Each post of a display stand rises from the middle of a cross member and must be kept upright against a sideways push. Design the diagonal between them.

Measured from the corner where the post's side meets the member's top:
- Both faces are 30 mm wide, at right angles, and have a slot along the middle that takes M6 slot nuts. The screws are M6 x 12, and the nut needs 7 mm of that.
- A plate 5 mm thick covers the member's top from 140 to 200 mm out. Its screw heads rise to 11 mm above the member, as far as 190 mm out. The member ends at 257 mm.
- A small bracket fills the corner, 29 mm along each face. Above it the post is free up to 300 mm.
- Worst load: 80 N sideways at 1,069 mm above the member, all on one diagonal.
- The stand is on show, so no brackets should stick out at the ends.

Quantity: 80 a year.

The diagonal is 30 x 30 mm slotted aluminium profile, as wide as the faces it meets, with both ends sawn to 45 degrees. Its axis meets each face 228 mm from the corner. The mitred end then covers 206 to 249 mm, between the plate and the end of the member. Where the brace leans over the plate, it clears the edge by 1 mm and the screw heads by almost 4 mm.

To do without end brackets, each screw goes through the mitre itself, square to the cut. A 12 mm counterbore takes the head and leaves 5 mm of metal under it, so 7 mm of the screw reaches the nut.

The axis passes 161 mm from the corner, so the push gives 80 x 1069 / 161 = 530 N along the brace. On about 385 mm² of section that is 1.4 MPa, and at most 2.4 MPa where a counterbore crosses it. Fit and looks set the size, not strength.

The model, in FreeCAD:

```python
"""Stand brace. Lies along z with its middle at the origin; the corner of post and member is at x = -161."""

import FreeCAD as App
import Part
from FreeCAD import Vector

SIDES = (-1, 1)
CLEAR = {2: 2.4, 2.5: 2.9, 3: 3.4, 4: 4.5, 5: 5.5, 6: 6.6}  # clearance holes, ISO 273
BRACE_HALF = 161
BRACKET_T = 5


def holes(shape, starts, way, diameter, depth):
    return shape.cut([Part.makeCylinder(diameter / 2, depth, p, way) for p in starts])


def block(width, height, length, x, y):
    """A bar along z with its middle at x, y, 0."""
    return Part.makeBox(width, height, length, Vector(x - width / 2, y - height / 2, -length / 2))


def slotted_bar(module, length):
    slot = module * 0.28
    bar = block(module, module, length, 0, 0)
    corners = [e for e in bar.Edges if e.BoundBox.ZLength > length / 2]
    bar = bar.makeFillet(1, corners)

    over = length + 2
    cuts = [Part.makeCylinder(module * 0.11, over, Vector(0, 0, -over / 2))]
    for angle in (0, 90, 180, 270):
        for tool in (
            block(module * 0.56, slot, over, module / 2, 0),
            block(module * 0.18, module * 0.4, over, module * 0.31, 0),
            block(5.5, 5.5, over, (module - 8.5) / 2, (module - 8.5) / 2),
        ):
            cuts.append(tool.rotated(Vector(0, 0, 0), Vector(0, 0, 1), angle))
    return bar.cut(cuts).removeSplitter()


brace = slotted_bar(30, 2 * (BRACE_HALF + 20))

# both ends mitred at 45 degrees, the long side at +x
mitre = Part.Face(Part.makePolygon([
    Vector(-20, -20, -BRACE_HALF + 20),
    Vector(20, -20, -BRACE_HALF - 20),
    Vector(20, -20, BRACE_HALF + 20),
    Vector(-20, -20, BRACE_HALF - 20),
    Vector(-20, -20, -BRACE_HALF + 20),
])).extrude(Vector(0, 40, 0))
brace = brace.common(mitre)

for side in SIDES:
    end, inward = Vector(0, 0, side * BRACE_HALF), Vector(1, 0, -side).normalize()
    brace = holes(brace, [end - inward], inward, CLEAR[6], 10)
    brace = holes(brace, [end + inward * BRACKET_T], inward, 12, 30)

result = brace.removeSplitter()
Part.show(result)
```
